- Part of a folding arm's hinge: it clicks into a fixed cam and holds the arm at both ends of its swing with about 0.2 N m.
- Datum: hinge axis, z = 0 where the spring pushes.
- Below: a coil spring, 6 mm outside and 4 mm inside, pushes up with 46 N.
- Through the middle: a 2.95 mm pin.
- Around it: a pocket in the arm, 8.3 mm round with flats 7.1 mm apart. This part slides in it by up to 0.6 mm and must not turn.
- Above: a hardened, greased cam, 9 mm across, with V grooves across its full width. Its face is at z = 2.7 when the arm is fully open. They have 45° sides and are 1.3 mm deep. With the arm open, one groove runs 8° off the pocket's flats; with it folded, the other runs 6° to 11° off them. Each lies just past the arm's stop, so the arm is pressed against it. A plain land 4 mm across fills the cam's middle.
- Slides across the cam at every folding. 80,000 a year.

A ridge dragged over a steel cam under 46 N wears unless it is hard, so I use 420 stainless steel, hardened. The shape is tiny, with flats and a ridge that turning can't form, which suits metal injection moulding at 80,000 a year.

The body is 8.2 mm round with flats 7 mm apart and 2.2 mm thick. The flats take the torque into the arm and leave 0.05 mm a side to slide. A 3.05 mm bore clears the pin.

On top lies a ridge with a 1 mm radius, which rides on the V's sides. It is cut away inside 4.4 mm to clear the cam's land, and ends at 7.2 mm. That leaves two noses far from the axis: at their outer ends 46 N x 3.6 mm gives 0.17 N m on the 45° sides, and friction adds the rest.

CAD program (OpenSCAD, mm):

```openscad
// Cam follower.

$fn = 96;

PIN_BORE = 3.05;
FOLLOWER_D = 8.2;
FOLLOWER_FLATS = 7;
FOLLOWER_H = 2.2;
NOSE_R = 1;
NOSE_D = 7.2;
CAM_LAND_D = 4.4;
eps = 0.01;

// A round with two flats, which lie along x.
module double_d(d, flats) {
    intersection() {
        circle(d = d);
        square([2 * d, flats], center = true);
    }
}

// A rounded ridge along x, interrupted by the cam land.
module nose() {
    difference() {
        intersection() {
            translate([0, 0, FOLLOWER_H])
                rotate([0, 90, 0])
                    cylinder(r = NOSE_R, h = 2 * FOLLOWER_D, center = true);
            cylinder(d = NOSE_D, h = FOLLOWER_H + 2);
        }
        translate([0, 0, -eps])
            cylinder(d = CAM_LAND_D, h = FOLLOWER_H + 2 + 2 * eps);
    }
}

module follower() {
    difference() {
        union() {
            nose();
            linear_extrude(FOLLOWER_H)
                double_d(FOLLOWER_D, FOLLOWER_FLATS);
        }
        translate([0, 0, -eps])
            cylinder(d = PIN_BORE, h = FOLLOWER_H + 2 * eps);
    }
}

follower();
```
